Design the joint between a drone's landing leg and the frame rail above it. The rail is a 40 mm square box, and four M4 screws come down through it at ±13 mm each way from the leg's axis, standing 10 mm out of its underside; the leg is a round tube, 25 mm outside and 22 mm inside, with an M5 cross-bolt 12 mm below its top end, running along the rail. The leg splays sideways, so a hard landing of 351 N a leg, 192 mm out from the axis, bends the joint by 67 N m; there are four to an aircraft, 1,200 a year, outdoors and washed often.

The bending of 67 N m has to pass from a round tube into four screws, so I make a square flange with a round spigot in one piece, milled from 6061-T6 square bar.

The flange is 40 mm square, as wide as the rail, and 10 mm thick, so that the screws have their full 10 mm of thread. Taken between the two rows, each screw pulls 67 / (2 x 0.026) = 1.3 kN, which an M4 bears.

The spigot is 21.6 mm across, 0.4 mm under the tube's bore, and 32 mm long. A 14 mm bore right through saves 17 g and still leaves about 83 MPa in bending. The 5.3 mm cross hole runs along the rail, on the neutral axis of the splay, so it costs almost no strength. A 0.8 mm chamfer leads the tube on.

The part in CadQuery (millimetres):

```python
"""Leg plug."""

import cadquery as cq

CLEAR = {3: 3.4, 4: 4.3, 5: 5.3, 6: 6.4}  # screw: clearance drill
BOX = 40
BOLT_Y = 13
LEG_D = 25
LEG_WALL = 1.5
PLUG_FLANGE, PLUG_L, PLUG_BOLT, PLUG_BORE = 10, 32, 12, 14
PLUG_D = LEG_D - 2 * LEG_WALL - 0.4

leg_plug_holes = (
    cq.Workplane("XZ", origin=(0, 0, -PLUG_BOLT))
    .circle(CLEAR[5] / 2)
    .extrude(LEG_D / 2, both=True)
)

result = (
    cq.Workplane("XY")
    .box(BOX, BOX, PLUG_FLANGE, centered=(True, True, False))
    .edges("|Z")
    .fillet(5)
    .faces("<Z")
    .workplane()
    .circle(PLUG_D / 2)
    .extrude(PLUG_L)
    .faces("<Z")
    .edges()
    .chamfer(0.8)
    .faces(">Z")
    .workplane()
    .hole(PLUG_BORE)
    .faces(">Z")
    .workplane()
    .rect(2 * BOLT_Y, 2 * BOLT_Y, forConstruction=True)
    .vertices()
    .hole(4)
    .cut(leg_plug_holes)
)
```
